A motor mount is clamped on the end of a thin aluminium tube, and the clamp would flatten it. This piece supports the tube from inside. Lengths run into the tube from its end.

- Tube: 40 mm outside, 38 mm inside.
- The clamp covers the tube's last 37 mm. Its four screws lie in pairs at 19 and 32.5 mm and squeeze with 8.8 kN in all.
- The mount's wall stands 2 mm beyond the tube's end.
- Leads and a hose, together 19 mm across, pass through and must not chafe.
- The piece must not slide deeper into the tube.
- It stays in for the arm's life, and every gram sits far out on the arm.
- 7,200 a year.

A solid plug would block the leads, and a plain thick sleeve would put metal where there is no squeeze. So a thin sleeve carries one stiff web, centred 25.75 mm from the tube's end, midway between the pairs of screws.

The web is 3.5 mm thick with a 24 mm hole. If it alone took the 8.8 kN in plain compression, its two sides of 6 x 3.5 mm would see about 210 MPa, below the yield of 6061-T6; sleeve and tube share the load. An uneven squeeze also bends the web, so the joint is still to be tested. Both edges of the hole are chamfered for the leads.

The sleeve is 37.8 mm outside, which leaves 0.2 mm for adhesive, and its wall is 0.9 mm. A flange 1 mm thick and 39.8 mm across stops on the tube's end and stays clear of the mount. The plug is turned from bar and bored from both ends up to the web.

The model, in OpenSCAD:

```openscad
/* Tube plug. Its flange starts at z = 0 and stops on the tube's end, which lies at z = 1; z runs on into the tube. The leads and the hose pass through its web. */

$fn = 96;

ARM_D = 40;
GLUE_GAP = 0.1;                     // on each side, between plug and tube
LEAD_IN = 0.5;
EDGE_BREAK = 0.3;
TUBE_WALL = 1;
MOUNT_IN = -60;                     // the mount's wall; this, COLLAR_LUGS (the screws) and TUBE_PLUG_X (the plug's z = 0) count along the arm from the rotor's axis
COLLAR_LUGS = [-94.5, -81];
TUBE_PLUG_D = ARM_D - 2 * TUBE_WALL - 2 * GLUE_GAP;
TUBE_PLUG_BORE = 36;
TUBE_PLUG_L = 36;
TUBE_PLUG_FLANGE = [ARM_D - 0.2, 1];
TUBE_PLUG_X = MOUNT_IN - 1;
WEB_T = 3.5;
WEB_HOLE = 24;
WEB_Z = TUBE_PLUG_X - (COLLAR_LUGS[0] + COLLAR_LUGS[1] + WEB_T) / 2;

// Half section of a round piece, as [diameter, z].
module profile(points) {
    polygon([for (p = points) [p[0] / 2, p[1]]]);
}

flange = TUBE_PLUG_FLANGE[0];
lip = TUBE_PLUG_FLANGE[1];
c = LEAD_IN;
back = WEB_Z + WEB_T;

module plug() {
    rotate_extrude()
        profile([
            [TUBE_PLUG_BORE, 0],
            [flange, 0],
            [flange, lip],
            [TUBE_PLUG_D, lip],
            [TUBE_PLUG_D, TUBE_PLUG_L - EDGE_BREAK],
            [TUBE_PLUG_D - 2 * EDGE_BREAK, TUBE_PLUG_L],
            [TUBE_PLUG_BORE, TUBE_PLUG_L],
            [TUBE_PLUG_BORE, back],
            [WEB_HOLE + 2 * c, back],
            [WEB_HOLE, back - c],
            [WEB_HOLE, WEB_Z + c],
            [WEB_HOLE + 2 * c, WEB_Z],
            [TUBE_PLUG_BORE, WEB_Z]
        ]);
}

plug();
```
